This ring turns with the shaft inside a sealed ball bearing. A slit tapered sleeve is drawn into its bore by a nut and so clamps a 40 mm shaft.

Measured along the shaft from the ball plane, minus toward the nut:
- Sleeve: taper 1:12 on the diameter, 45 mm at -11.5, growing toward plus.
- Tab washer: 56 mm across, bearing on the ring at -11.5 with about 8 kN.
- Nine balls of 12.7 mm on a 65 mm circle; total radial clearance 0.05 mm, shared equally with the outer ring.
- Rubber seal lips, 56.4 mm bore when free, touch between 9.7 and 10.2 on each side. They need 0.6 mm of stretch and must slide on unhurt.
- Speed to 3,700 rpm; 3 kN for 900 million turns, peaks of 5 kN, 2 kN of thrust either way.
- Yearly need: 20,000.

The balls set the steel: 100Cr6, turned from tube, hardened, then ground in the bore and on the shoulders and honed in the raceway.

The ring is 23 mm wide. Its end faces at ±11.5 put the washer where it belongs and carry the shoulders past the lips, which end at 10.2. The shoulders are 57 mm across, giving the lips their 0.6 mm. A 0.5 mm chamfer brings the edge down to 56 mm, below the lips' free bore, so they ride up it without being cut.

The bore tapers 1:12 from 45 mm to 46.9 mm, with 0.8 mm chamfers. The raceway has a radius of 6.6 mm, 0.52 of the ball, and its shoulders on both sides take thrust either way. Under the balls 3.2 mm of steel is left above the sleeve.

CAD program (OpenSCAD, mm):

```openscad
// Inner ring.

$fn = 96;

INNER_D = 57;
INNER_W = 23;
INNER_EDGE = 0.5;
BORE_EDGE = 0.8;
TAPER_D = 45;  // small end and taper, ISO 2982-1
TAPER = 1 / 12;
BALL_D = 12.7;
BALL_CIRCLE = 65;
RACE_R = 6.6;
RADIAL_PLAY = 0.05;  // rings and balls are gauged and matched; the housing's grip on the outer ring and the sleeve in this bore take up 0.03 of it
INNER_RACE = (BALL_CIRCLE - BALL_D) / 2 - RADIAL_PLAY / 4 + RACE_R;

function taper_r(z) = (TAPER_D + (z + INNER_W / 2) * TAPER) / 2;

half = INNER_W / 2;
bore_edge_z = BORE_EDGE / sqrt(1 + pow(TAPER / 2, 2));  // height of the chamfer, measured along the taper

module section() {
    difference() {
        polygon([
            [taper_r(-half) + BORE_EDGE, -half],
            [INNER_D / 2 - INNER_EDGE, -half],
            [INNER_D / 2, -half + INNER_EDGE],
            [INNER_D / 2, half - INNER_EDGE],
            [INNER_D / 2 - INNER_EDGE, half],
            [taper_r(half) + BORE_EDGE, half],
            [taper_r(half - bore_edge_z), half - bore_edge_z],
            [taper_r(-half + bore_edge_z), -half + bore_edge_z]
        ]);
        translate([INNER_RACE, 0])
            circle(r = RACE_R);
    }
}

rotate_extrude()
    section();
```
